A welding robot's tool flange has the standard ISO pattern; the torch bracket ends in a narrow bar. This part joins them. Datum: centre of the flange face, z away from the arm, y toward the torch.
- Flange: four M6 threads on a 50 mm circle at 45°, a 6 mm dowel at (0, −25) standing 6 mm proud, and a rim 62.96 mm across and 4 mm high.
- Bracket: its end covers x ±11, with 1.5 mm chamfers there, and y −17 to 11. It has two M5 threads at (±5.5, 3) and a hole for a 4 mm pin at (0, −6). On its side at x = −11 stands the M12 trigger socket, 15 mm across flats and centred at y 14, z 43; it reaches x = −17, and x = −43 with its plug.
- Torch and holder weigh 2.5 kg, centred about 200 mm from the datum, in any attitude.
- The torch returns to the same place after removal.
- 500 a year.

The bracket's two threads lie inside the flange's bolt circle and can only be reached from behind. So the bracket is screwed on first, from the back, and the pair is then bolted to the robot from the front. The M6 counterbores start at x = 12.2, just clear of the bracket's side at 11, so a key still gets in at three of them. Over the fourth, at (−17.7, 17.7), the trigger socket starts 19 mm off the disc, and the usual 28 mm leg of a 5 mm key strikes it. That screw takes a key with its leg cut to 20 mm.

A 15 mm disc has room for heads sunk from both faces: 8.5 mm stays under the M6 heads and 9.5 mm under the M5. The torch's weight gives up to 2.5 × 9.81 × 0.2 = 4.9 N m. Over the 8 mm from screws to bracket edge that is 610 N, shared by two M5.

For repeatable refitting, a 3 mm lip bored to 63 mm centres the disc on the rim and the 6 mm dowel sets its angle. A 4 mm pin places the bracket, but the play in the M5 holes lets it turn about 1.4° either way: it is squared up as it is tightened, and then stays on the disc. I turn it from 6061 bar, 82 mm across, and drill it from both sides.

CAD program (CadQuery, mm):

```python
"""Adapter. The brief's datum, the centre of the flange face, lies at z = 106 here."""

import cadquery as cq

CLEARANCE = {3: 3.4, 4: 4.5, 5: 5.5, 6: 6.6, 8: 9, 10: 11}
COUNTERBORE = {3: 6, 4: 8, 5: 9.5, 6: 11, 8: 14, 10: 17.5}
LEAD_IN = 0.5
PLAY = 0.04
FLANGE_FACE = 106
RIM_D = 63
ISO_CIRCLE = 50
ISO_DOWEL = 6
ADAPTER_D, ADAPTER_THICK, ADAPTER_LIP, ADAPTER_GRIP, BRACKET_GRIP = 82, 15, 3, 8.5, 9.5
BRACKET_SCREWS, BRACKET_PIN = ((-5.5, 3), (5.5, 3)), (0, -6)

ADAPTER_FACE = FLANGE_FACE + ADAPTER_THICK

face = cq.Workplane("XY", origin=(0, 0, ADAPTER_FACE))
# The back looks down: y stays as it is, x is mirrored.
back = cq.Workplane(cq.Plane(origin=(0, 0, FLANGE_FACE), xDir=(-1, 0, 0), normal=(0, 0, -1)))

r, lip = ADAPTER_D / 2, FLANGE_FACE - ADAPTER_LIP
part = (
    cq.Workplane("XZ")
    .polyline([
        (0, FLANGE_FACE), (RIM_D / 2, FLANGE_FACE), (RIM_D / 2, lip + LEAD_IN), (RIM_D / 2 + LEAD_IN, lip), (r - LEAD_IN, lip), (r, lip + LEAD_IN),
        (r, ADAPTER_FACE - LEAD_IN), (r - LEAD_IN, ADAPTER_FACE), (0, ADAPTER_FACE),
    ])
    .close()
    .revolve(360, (0, 0, 0), (0, 1, 0))
)

# Adapter face holes
part = (
    part.copyWorkplane(face)
    .polarArray(ISO_CIRCLE / 2, 45, 360, 4)
    .cboreHole(CLEARANCE[6], COUNTERBORE[6], ADAPTER_THICK - ADAPTER_GRIP, ADAPTER_THICK + 0.5)
    .pushPoints([BRACKET_PIN])
    .hole(4, 6)
)

# Adapter back holes
part = (
    part.copyWorkplane(back)
    .pushPoints(BRACKET_SCREWS)
    .cboreHole(CLEARANCE[5], COUNTERBORE[5], ADAPTER_THICK - BRACKET_GRIP, ADAPTER_THICK + 0.5)
    .pushPoints([(0, -ISO_CIRCLE / 2)])
    .hole(ISO_DOWEL + PLAY, 7)
)

result = part
```
